Fitted to the end of a small brushed motor's shaft, this pinion starts a servo's gear train and turns at up to 15,000 rpm with 8 mN·m at stall. The shaft is 1.5 mm with a straight knurl of 12 ridges, 1.6 mm over them and 1 mm long, followed by a plain tip 0.4 mm long. It drives a brass wheel of 53 teeth (module 0.3, 20°, shift −0.3, 1.0 mm wide) at 5.3:1 from 9.49 mm away, and must pass through a 5.02 mm hole with the motor; 50,000 a year are needed.

The ratio gives ten teeth. So few would be badly undercut, so the profile is shifted by +0.3, which thickens the roots and matches the wheel's −0.3. The tips come to 3.78 mm and pass the 5.02 mm hole easily.

The rim is the delicate place: from the 2.43 mm root circle to a 1.5 mm bore it is under 0.5 mm thick. A plain press fit would stretch it and upset the teeth. I bore it to the shaft's own size instead, so only the knurl's ridges cut in, 0.05 mm deep. Brass is soft enough for that, and at 8 / 1.5 = 5.3 N the teeth are lightly loaded.

It is 1.4 mm long, 0.2 mm more than the wheel on each side, so the mesh keeps its full width when the wheel floats. The plain tip of the shaft centres it, helped by a 0.1 mm chamfer in the bore.

The part in FreeCAD (millimetres):

```python
"""Motor pinion."""

import math
import FreeCAD as App
import Part
from FreeCAD import Vector

BACKLASH = 0.03  # taken off the teeth of each gear

# motor pinion
module = 0.3
teeth = 10
shift = 0.3
width = 1.4
pressure_angle = 20

tip_d = module * (teeth + 2 + 2 * shift)

BREAK = 0.1  # chamfers on small turned edges
MOTOR_SHAFT_D = 1.5


def tooth_outline():
    """Involute teeth, the first of them on +X."""
    # each flank is one arc, and the hob's root radius is left off
    angle = math.radians(pressure_angle)
    pitch_r = module * teeth / 2
    base_r = pitch_r * math.cos(angle)
    root_r = pitch_r + module * (shift - 1.25)
    tip_r = tip_d / 2
    thickness = module * (math.pi / 2 + 2 * shift * math.tan(angle)) - BACKLASH
    step = 2 * math.pi / teeth

    def half_angle(r):
        roll = math.acos(min(base_r / r, 1))
        return thickness / (2 * pitch_r) + math.tan(angle) - angle - math.tan(roll) + roll

    def point(r, a):
        return Vector(r * math.cos(a), r * math.sin(a), 0)

    flank = (base_r, (base_r + tip_r) / 2, tip_r)
    right = [point(r, -half_angle(r)) for r in flank]
    left = [point(r, half_angle(r)) for r in reversed(flank)]
    root_start = point(root_r, -half_angle(root_r))
    root_end = point(root_r, half_angle(root_r))
    tooth = [
        Part.LineSegment(root_start, right[0]).toShape(),
        Part.Arc(*right).toShape(),
        Part.Arc(right[-1], point(tip_r, 0), left[0]).toShape(),
        Part.Arc(*left).toShape(),
        Part.LineSegment(left[-1], root_end).toShape(),
        Part.Arc(root_end, point(root_r, step / 2), point(root_r, step - half_angle(root_r))).toShape(),
    ]
    return Part.Face(Part.Wire([edge.rotated(Vector(0, 0, 0), Vector(0, 0, 1), k * 360 / teeth) for k in range(teeth) for edge in tooth]))


def through_bore(d, mouth, lead_in):
    """A through bore with a lead-in at its mouth."""
    hole = Part.makeCylinder(d / 2, mouth - lead_in)
    return hole.fuse(Part.makeCone(d / 2, d / 2 + lead_in, lead_in, Vector(0, 0, mouth - lead_in)))


bore = MOTOR_SHAFT_D
lead_in = BREAK

wheel = tooth_outline().extrude(Vector(0, 0, width))
wheel = wheel.cut(through_bore(bore, width, lead_in))

result = wheel
Part.show(result)
```
